This is the rear wall of the lower drawer in a bathroom vanity, one per unit, 4,000 a year.

It stands between two side walls whose inner faces are 508 apart. Heights count from the drawer's lower edge. The sides have 6 mm dowel holes, 10 deep, at heights 31 and 95, with their axes 7.5 in from the drawer's rear. The dowels are 30 long. The drawer's floor is 9 thick, with its underside at 10, and runs up to 5.5 into this wall. The side walls are 110 high, and a 1 mm trim strip will be glued along this wall's top to finish level with them. The wall may take up 15 of the drawer's length.

The drawer holds 200 N, spread over the floor. The air is humid.

A plain board does this job: 15 mm faced moisture-resistant MDF, routed to 508 x 109, with the trim strip bringing it level with the sides at 110. Ordinary MDF would swell in the humid air. The lower edge and the groove are cut through the facing and get no trim strip, so they are varnished.

The dowels go into its ends, at mid-thickness to meet the axes 7.5 from the rear. That leaves 4.5 of board on each side of a 6 mm hole. The end holes are 22 deep. With the 10 in the side wall that makes 32 for a 30 dowel, so there is room for glue at the tips. Dowels also avoid screws in the edge of MDF, which split it easily. The holes are drilled on a boring jig.

The floor's groove is 9.5 high and 6 deep, cut through from end to end. It gives the floor 0.5 of play in height and in depth, and 9 of board stays behind it. The lower dowel holes begin 8.5 above the groove, so the two don't weaken each other.

The part in FreeCAD (millimetres):

```python
"""Box back."""

import FreeCAD as App
import Part
from FreeCAD import Vector

WIDTH = 600
BOARD = 18
BAND = 1
INSIDE = WIDTH - 2 * BOARD
BOX_DOWEL = (6, 10, 22)
GRID = 32  # cabinet makers' hole pitch
SIDE_ROOM = 13  # the runner springs to any room from 12.7 to 13.2
WALL = 15
BOX_H = 110
BOX_IN = INSIDE - 2 * SIDE_ROOM - 2 * WALL
BOX_DOWELS = (31, 31 + 2 * GRID)
GROOVE_Z = 10
GROOVE_W = 9.5
GROOVE_DEEP = 6


def cross_board(length, width, thick, places, dowel):
    """A board with dowel holes in both ends."""
    # a board lies with its worked face on z = 0 and its lower edge on y = 0
    board = Part.makeBox(length, width, thick, Vector(-length / 2, 0, -thick))
    holes = [
        Part.makeCylinder(
            dowel[0] / 2, dowel[2], Vector(s * length / 2, y, -thick / 2), Vector(-s, 0, 0)
        )
        for s in (-1, 1)
        for y in places
    ]
    return board.cut(holes)


board = cross_board(BOX_IN, BOX_H - BAND, WALL, BOX_DOWELS, BOX_DOWEL)

groove = Part.makeBox(WIDTH, GROOVE_W, GROOVE_DEEP, Vector(-WIDTH / 2, GROOVE_Z, -GROOVE_DEEP))

result = board.cut(groove)
Part.show(result)
```
